The damper leg of a suspension fork is an upright oil cylinder, and this part closes its foot round a moving rod. The foot's end face is the datum.

The cylinder has an M29 × 1 female thread for the first 10 mm and a 27 mm sealing bore from 13.5 mm up. Outside it is 31.92 mm across and slides in 32 mm bushes, which this part must pass too. The rod is 13.95 mm across and slides 140 mm. Bought parts: a rod bush 14 × 16 × 10, a rod O-ring 14 × 2.5 and a cylinder O-ring 23 × 2.

Rebound oil leaves through two 5 mm cross holes in the rod. At full extension their centres are 7 mm above the datum. The last few millimetres of extension must be slowed by the oil, whatever the rebound setting. The damper's shim then stands 23.5 mm above the datum.

At full compression the space below narrows evenly from 33.75 mm across at the datum to 27 mm by 9 mm down, and ends 39.5 mm down. Oil pressure reaches 105 bar. We need 1,000 a year.

Oil at 105 bar pushes down on the ring between rod and bore: 10.5 × (573 − 154) = 4.4 kN. The M29 thread carries that with plenty in hand, so 6061-T6 turned from bar is enough.

The bush does two jobs. It guides the rod, and its top edge, 8.5 mm above the foot, closes the rod's holes. They start to run into it 4 mm before full extension and end with 1 mm still showing, so the trapped oil slows the legs without locking them. Above the bush, an 18 mm gallery lets oil reach the holes for the rest of the stroke.

The nose ends 22 mm up, 1.5 mm short of the shim. Its O-ring sits 17 mm up, inside the sealing bore.

The rod's O-ring is placed 9 mm below the foot in a 23 mm snout, which fits the narrowed space. A flange and a 24 mm hexagon seat and tighten the part.

CAD program (OpenSCAD, mm):

```openscad
// Seal head, drawn upside down: z = 0 is the foot's end face, and +z points down, out of the cylinder.

$fn = 96;

NOSE_PLAY = 0.2;  // between the nose and the sealing bore, on the diameter
BORE = 27;
END_THREAD = 29;
FLANGE_D = 31.5;
FLANGE_H = 1;
HEX_AF = 24;
HEX_H = 3;
RELIEF_D = 27.5;
RELIEF_W = 2;
SCREWED_L = 8.5;
NOSE_GROOVE_D = 23.8;
NOSE_GROOVE_W = 2.5;
NOSE_GROOVE_AT = 17;
SNOUT_D = 23;  // reaches into the narrowed space below the foot
SEAL_HEAD_L = 22;
SEAL_SNOUT_L = 12.5;
GALLERY_D = 18;
GALLERY_DEPTH = 13.5;
GUIDE_D = 16;
GUIDE_L = 10;
GLAND_BORE = 14.1;
GLAND_GROOVE_D = 18.2;
GLAND_GROOVE_W = 3.15;
GLAND_AT = 9;
HEAD_H = FLANGE_H + HEX_H;
eps = 0.01;

// A solid of revolution about Z from [diameter, z] points.
module turned(profile) {
    rotate_extrude()
        polygon([for (p = profile) [p[0] / 2, p[1]]]);
}

// Hexagon, flange, M29 x 1 thread and nose; the flange bears at z = 0 and the nose points toward -z, up into the cylinder.
module screwed_end(length, thread_d = END_THREAD) {
    nose_d = BORE - NOSE_PLAY;
    bevel = 0.6;
    turned([
        [0, -length],
        [nose_d - 2 * bevel, -length],
        [nose_d, -length + bevel],
        [nose_d, -SCREWED_L],
        [thread_d - 2 * bevel, -SCREWED_L],
        [thread_d, -SCREWED_L + bevel],
        [thread_d, -RELIEF_W],
        [RELIEF_D, -RELIEF_W],
        [RELIEF_D, 0],
        [FLANGE_D, 0],
        [FLANGE_D, FLANGE_H - bevel],
        [FLANGE_D - 2 * bevel, FLANGE_H],
        [0, FLANGE_H]
    ]);
    // hexagon
    translate([0, 0, FLANGE_H - eps])
        cylinder(d = HEX_AF / cos(30), h = HEX_H + eps, $fn = 6);
}

gallery = GALLERY_DEPTH - SEAL_HEAD_L;
bevel = 0.5;

module snout() {
    turned([
        [0, HEAD_H - eps],
        [SNOUT_D, HEAD_H - eps],
        [SNOUT_D, SEAL_SNOUT_L - bevel],
        [SNOUT_D - 2 * bevel, SEAL_SNOUT_L],
        [0, SEAL_SNOUT_L]
    ]);
}

module nose_groove() {
    translate([0, 0, -NOSE_GROOVE_AT - NOSE_GROOVE_W / 2])
        linear_extrude(NOSE_GROOVE_W)
            difference() {
                circle(d = FLANGE_D);
                circle(d = NOSE_GROOVE_D);
            }
}

module bores() {
    turned([
        [0, -SEAL_HEAD_L - eps],
        [GALLERY_D, -SEAL_HEAD_L - eps],
        [GALLERY_D, gallery],  // near top-out the rod's cross holes run from here into the bush, and the trapped oil brakes the legs
        [GUIDE_D + 2 * bevel, gallery],
        [GUIDE_D, gallery + bevel],
        [GUIDE_D, gallery + GUIDE_L],
        [GLAND_BORE, gallery + GUIDE_L],
        [GLAND_BORE, GLAND_AT - GLAND_GROOVE_W / 2],
        [GLAND_GROOVE_D, GLAND_AT - GLAND_GROOVE_W / 2],
        [GLAND_GROOVE_D, GLAND_AT + GLAND_GROOVE_W / 2],
        [GLAND_BORE, GLAND_AT + GLAND_GROOVE_W / 2],
        [GLAND_BORE, SEAL_SNOUT_L + eps],
        [0, SEAL_SNOUT_L + eps]
    ]);
}

difference() {
    union() {
        screwed_end(SEAL_HEAD_L);
        snout();
    }
    nose_groove();
    bores();
}
```
